Sheet metal lies on rows of upright supports while a laser cuts it. The beam also cuts into the supports, so they are consumables that an operator lifts out and replaces by hand.

Datum: the middle of the pallet (y = 0) and the floor of the slots that hold the part (z = 0).
- Four holders at y = ±270 and ±720 have open slots 50 deep. Their width will be cut to suit, up to 6 mm.
- The slots follow each other every 60 mm along the pallet.
- The pallet's side tubes stand at y = ±795, as high as the holders.
- The sheet should lie 20 to 40 mm above the holders' tops.
- A sheet set down unevenly may put 1000 N on one support, midway between holders.
- Touch the sheet as little as possible, since each contact marks it and catches slag.
- 12,240 a year, plus spares.

Since the part is burnt away, it must be cheap and quick to change. It is one flat laser-cut strip of 3 mm mild steel, left bare and dropped into the slots without fasteners.

The strip is 1586 mm long, with 2 mm free at each side tube. Below the teeth it is 50 mm deep, which fills the slots. Over the 540 mm between the inner holders, 1000 N gives 135 N m, and the section of 3 x 50 mm sees 108 MPa. Cuts from the beam will eat into that margin, which is when a slat gets changed.

Above stand 39 pointed teeth, 25 mm high at 40 mm pitch. The sheet touches only their tips, and slag can fall between them. The pointed shape also takes the burning first and spares the strip that carries the load.

CAD program (build123d, mm):

```python
"""Slat."""

from build123d import *

PALLET_W = 1750
SIDE_W = 80
INNER_Y = PALLET_W / 2 - SIDE_W
SLAT_T = 3
SLAT_H = 75
TEETH, TOOTH_PITCH, TOOTH_H = 39, 40, 25
X = Vector(1, 0, 0)
Y = Vector(0, 1, 0)
ADD = Mode.ADD


def about(middle, size):
    return (middle - size / 2, middle + size / 2)


def spaced(length, pitch):
    count = int(length // pitch)
    return [(k - (count - 1) / 2) * pitch for k in range(count)]


def plane_at(axis, at):
    """The sketch plane across an axis; its coordinates are (y, z), (x, z) or (x, y)."""
    return Plane.YZ.offset(at) if axis == X else Plane.XZ.offset(-at) if axis == Y else Plane.XY.offset(at)


def prism(axis, points, span, mode=ADD):
    """An outline extruded along an axis; a third number rounds that corner."""
    turn = sum(a[0] * b[1] - a[1] * b[0] for a, b in zip(points, [*points[1:], points[0]]))
    with BuildSketch(plane_at(axis, span[0])) as outline:
        Polygon(*[p[:2] for p in (points if turn > 0 else points[::-1])], align=None)
        for u, v, radius in (p for p in points if len(p) == 3):
            fillet(outline.vertices().sort_by_distance((u, v, 0))[0], radius)
    extrude(outline.sketch, amount=span[1] - span[0], dir=axis, mode=mode)


half, root = INNER_Y - 2, SLAT_H - TOOTH_H
teeth = [p for y in spaced(TEETH * TOOTH_PITCH, TOOTH_PITCH) for p in ((y - TOOTH_PITCH / 2, root), (y, SLAT_H))]
with BuildPart() as slat:
    prism(X, [(half, 0), (-half, 0), (-half, root), *teeth, (TEETH * TOOTH_PITCH / 2, root), (half, root)], about(0, SLAT_T))

result = slat.part
```
